- Passes a coil spring's force to a sliding sleeve and closes the sleeve's greased slots. Datum: the sleeve's bearing face; distances run along the sleeve.
- Sleeve: 54 mm outside; bearing face 70 mm across, with a 1.4 mm radius at its foot. Slots from 10 to 45 mm.
- Two O-rings, 2.5 mm cord on a 50.4 mm groove floor, at 6.1 and 50.1 mm.
- Four domed pins in the slots press outwards with 120 N each at 8,000 rpm and slide along the bore.
- Spring: 5.5 mm wire, 70 mm outside, growing to about 72 mm; 540 to 670 N. Its end needs centring.
- Rivet heads around the bearing face: inner edge at radius 38.6, tops at 1.2 mm.
- Length at most 65 mm.
- Must come off for service by pulling.
- 20,000 a year.

One drawn cup can do the sealing, covering and centring. It is 1.21 mm DC01 sheet, deep drawn with its floor trimmed off, then plated.

The tube's bore is 54.4 mm. That leaves 2.0 mm for a 2.5 mm cord, a squeeze of 20 %. At 57 mm long it covers the slots and passes the second O-ring by 5 mm. Its outside, 56.8 mm, is 1.1 mm clear of the spring's inside when the spring is centred.

The flange lies flat on the sleeve's face, so the sheet isn't bent by the spring. Its lip stands 7 mm high and is 72.8 mm inside, which centres the end coil and leaves room for it to grow.

O-rings grip a smooth tube, so the lip ends in an 80 mm rim for a puller. The rim's underside is 4.6 mm above the rivet heads.

The model, in CadQuery:

```python
"""Spring seat. z from the flange's face on the sleeve, along the tube."""

import cadquery as cq

SPRING_D = 70
CUP_D, CUP_ROUND = SPRING_D + 2.8, 1.3  # the lip centres the spring's end coil, with room for the coil to swell under load and twist
SEAT_BORE_D, SEAT_L, SEAT_T, SEAT_ROUND = 54.4, 57, 1.21, 1.4  # 18 gauge sheet
SEAT_LIP_H, SEAT_RIM_D = 7, 80  # the lip ends in a rim to pull the seat off by


def corner(r, z):
    """Selects the sketch's vertex at this (r, z) point."""
    return cq.selectors.NearestToPointSelector((r, z, 0))


bore, cup, rim = SEAT_BORE_D / 2, CUP_D / 2, SEAT_RIM_D / 2
under_rim = (cup + SEAT_T, SEAT_LIP_H - SEAT_T)
section = (
    cq.Sketch()
    .polygon([(bore, 0), (cup + SEAT_T, 0), under_rim, (rim, SEAT_LIP_H - SEAT_T), (rim, SEAT_LIP_H), (cup, SEAT_LIP_H), (cup, SEAT_T),
              (bore + SEAT_T, SEAT_T), (bore + SEAT_T, SEAT_L), (bore, SEAT_L), (bore, 0)])
    .vertices(corner(cup, SEAT_T)).fillet(CUP_ROUND).reset()
    .vertices(corner(*under_rim)).fillet(CUP_ROUND).reset()
    .vertices(corner(cup + SEAT_T, 0)).fillet(CUP_ROUND + SEAT_T).reset()
    .vertices(corner(cup, SEAT_LIP_H)).fillet(CUP_ROUND + SEAT_T).reset()
    .vertices(corner(bore + SEAT_T, SEAT_T)).fillet(SEAT_ROUND).reset()
    .vertices(corner(bore, 0)).fillet(SEAT_ROUND + SEAT_T).reset()
)
seat = cq.Workplane("XZ").placeSketch(section).revolve(360, (0, 0, 0), (0, 1, 0))

result = seat
```
